Design the cradle that holds the battery under a 30 g quadcopter. The user slides the battery in from the tail and takes it out by hand, without tools. Datum: ground z = 0 at the centre, tail toward +y; mm.

- Battery: 20 wide, 27 long, 6.5 thick, 8 g, centred at y 0.5, underside z 17.5; foam presses it down. Its leads leave the rear end at x 8 to 9, z 18.6, and pass x 6 at y 21.
- Frame: flat underside z 25.4. Two 1.4 × 4.5 tapping screws come down through its 1.0 deck at (±12.3, −2.5).
- Rails on the frame: inner faces x ±11.9, down to z 24.2, y ±7.5, with 3.3 round gaps at the screws.
- The frame's diagonal arms dip below z 25.4 from 15.3 out, to z 23.6 at 19.2.

In a 1.5 m drop this is the belly that lands. Quantity: 50,000 a year.

The belly takes knocks and the battery needs a springy catch, so PA6 suits both, injection moulded in one piece.

The tub has 1 mm walls with 3° of draft and is 20.6 mm wide inside at the floor. Its side walls reach up to the deck only within about 8 mm of the centre, before the arms dip. The front wall stops at z = 22 for the same reason.

Two outside bosses, 3 mm across, fit the gaps in the rails. Their 1.1 mm blind holes take the screws.

A strip 10 mm wide and 1.4 mm thick stiffens the floor and runs on toward the tail as a sprung tab, freed by two slits. Its catch stands 2 mm high, 0.3 mm behind the battery. Pressing the end lip down by hand frees the battery; the root then strains about 2.3%, which PA6 takes. The tab stays inside x = ±5, clear of the leads. The catch is hollow from below, so it needs no slide.

The part in CadQuery (millimetres):

```python
"""Lower cover."""

import math
import cadquery as cq

DRAFT = 0.75
HUB_LOW = 25.4
LEAD_IN = 0.3
DECK_T = 1
BOSS_D = 3
PILOT_D = 1.1
PILOT_SPARE = 0.5
SCREW_L = 4.5
CELL_W = 20
CELL_L = 27
CELL_T = 6.5
CELL_Y = 0.5
CELL_PLAY, CELL_SWELL = 0.3, 1.4  # room beside the cell and above it; an old cell is 0.65 thicker
CELL_Z = HUB_LOW - CELL_SWELL - CELL_T
COVER_WALL, COVER_DRAFT, COVER_ROUND, COVER_LEAN = 1, 3, 2.4, 0.3
COVER_FRONT, COVER_FRONT_TOP = CELL_Y - CELL_L / 2 - 2 * CELL_PLAY - COVER_WALL, 22
COVER_END, COVER_WINDOW, COVER_SILL = 8.4, (1.8, 5.8), 19
COVER_SCREWS = [(side * 12.3, -2.5) for side in (1, -1)]
COVER_BOSS_LOW = 20.5
KEEL_W, KEEL_T = 10, 1.4  # a thicker strip down the floor runs on as the tab that carries the catch
CATCH_H, CATCH_LAND, CATCH_RAMP, CATCH_LIP, CATCH_ROOT, CATCH_SLIT = 2, 0.6, 4.4, 1, 1.6, 1.2


def slope(degrees):
    return math.tan(math.radians(degrees))


def pilot_hole(clamped):
    """The blind hole under z = 0 for a screw that clamps so thick a piece."""
    radius, depth = PILOT_D / 2, SCREW_L - clamped + PILOT_SPARE
    return (
        cq.Workplane("XZ")
        .polyline([(0, 0), (radius + LEAD_IN, 0), (radius, -LEAD_IN), (radius, -depth), (0, -depth)])
        .close()
        .revolve(360, (0, 0, 0), (0, 1, 0))
    )


def cover_tub(inset=0.0):
    """The drafted tub that the lower cover's walls are cut from, open toward the tail."""
    low, top, end = CELL_Z - COVER_WALL + inset, HUB_LOW + 1 + inset, CELL_L
    outlines = []
    for z in (low, top):
        spread = (z - CELL_Z) * slope(COVER_DRAFT) - inset
        half = CELL_W / 2 + CELL_PLAY + COVER_WALL + spread
        front, back = COVER_FRONT - spread, end + spread
        corners = [(-half, front, z), (half, front, z), (half, back, z), (-half, back, z)]
        outlines.append(cq.Wire.makePolygon([cq.Vector(*corner) for corner in corners], close=True))
    return (
        cq.Workplane(obj=cq.Solid.makeLoft(outlines, True))
        .edges()
        .filter(lambda edge: edge.Center().y < end - 1 and edge.Center().z < top - 1)
        .fillet(COVER_ROUND - inset)
    )


def cover_boss():
    """Hangs under z = 0, on the outside of the cover's wall."""
    high = HUB_LOW - COVER_BOSS_LOW
    cone = cq.Solid.makeCone(BOSS_D / 2 - high * slope(DRAFT), BOSS_D / 2, high, pnt=cq.Vector(0, 0, -high))
    return cq.Workplane(obj=cone).edges("<Z").fillet(COVER_WALL)


def catch_hollow():
    """Cores the catch out from below."""
    near, low = CELL_Y + CELL_L / 2 + CELL_PLAY + KEEL_T, CELL_Z - KEEL_T
    return (
        cq.Workplane("YZ")
        .polyline([(near, low), (near + CATCH_RAMP - KEEL_T, low), (near + 1, low + CATCH_H * 0.6), (near + 0.1, low + CATCH_H * 0.8)])
        .close()
        .extrude(KEEL_W / 2 - COVER_WALL, both=True)
    )


low, seat, (near, far) = CELL_Z - KEEL_T, COVER_END - COVER_LEAN, COVER_WINDOW
catch = CELL_Y + CELL_L / 2 + CELL_PLAY
foot = catch + CATCH_LAND + CATCH_RAMP
boss, pilot, hollow = cover_boss(), pilot_hole(DECK_T), catch_hollow()

# a wall and a rear post seat under the deck, with a window between them
side = (
    cq.Workplane("YZ")
    .polyline([
        (COVER_FRONT - 1, low), (COVER_END, low), (seat, HUB_LOW), (far + COVER_LEAN, HUB_LOW), (far, COVER_SILL), (near, COVER_SILL),
        (near - COVER_LEAN, HUB_LOW), (-seat, HUB_LOW), (-seat - 2, COVER_FRONT_TOP), (COVER_FRONT - 1, COVER_FRONT_TOP),
    ])
    .close()
    .extrude(CELL_W, both=True)
    .edges("|X")
    .filter(lambda edge: abs(edge.Center().z - COVER_SILL) < 0.01)
    .fillet(COVER_WALL / 2)
)
cover = cover_tub().cut(cover_tub(COVER_WALL)).intersect(side)

for x, y in COVER_SCREWS:
    cover = cover.union(boss.translate((x, y, HUB_LOW))).cut(pilot.translate((x, y, HUB_LOW)))

# the catch behind the cell; a fingernail presses its lip down with about 4 N
keel = (
    cq.Workplane("YZ")
    .polyline([
        (COVER_FRONT + COVER_ROUND + 1, low), (foot + CATCH_LIP, low), (foot + CATCH_LIP, CELL_Z), (foot, CELL_Z),
        (catch + CATCH_LAND, CELL_Z + CATCH_H), (catch, CELL_Z + CATCH_H), (catch, CELL_Z), (COVER_FRONT + COVER_ROUND, CELL_Z),
        (COVER_FRONT + COVER_ROUND, CELL_Z - COVER_WALL),
    ])
    .close()
    .extrude(KEEL_W / 2, both=True)
)
slits = (
    cq.Workplane("XY", origin=(0, COVER_END, low))
    .rarray(KEEL_W + CATCH_SLIT, 1, 2, 1)
    .slot2D(2 * (COVER_END - CATCH_ROOT), CATCH_SLIT, 90)
    .extrude(KEEL_T)
)
result = cover.union(keel).cut(hollow).cut(slits)
```
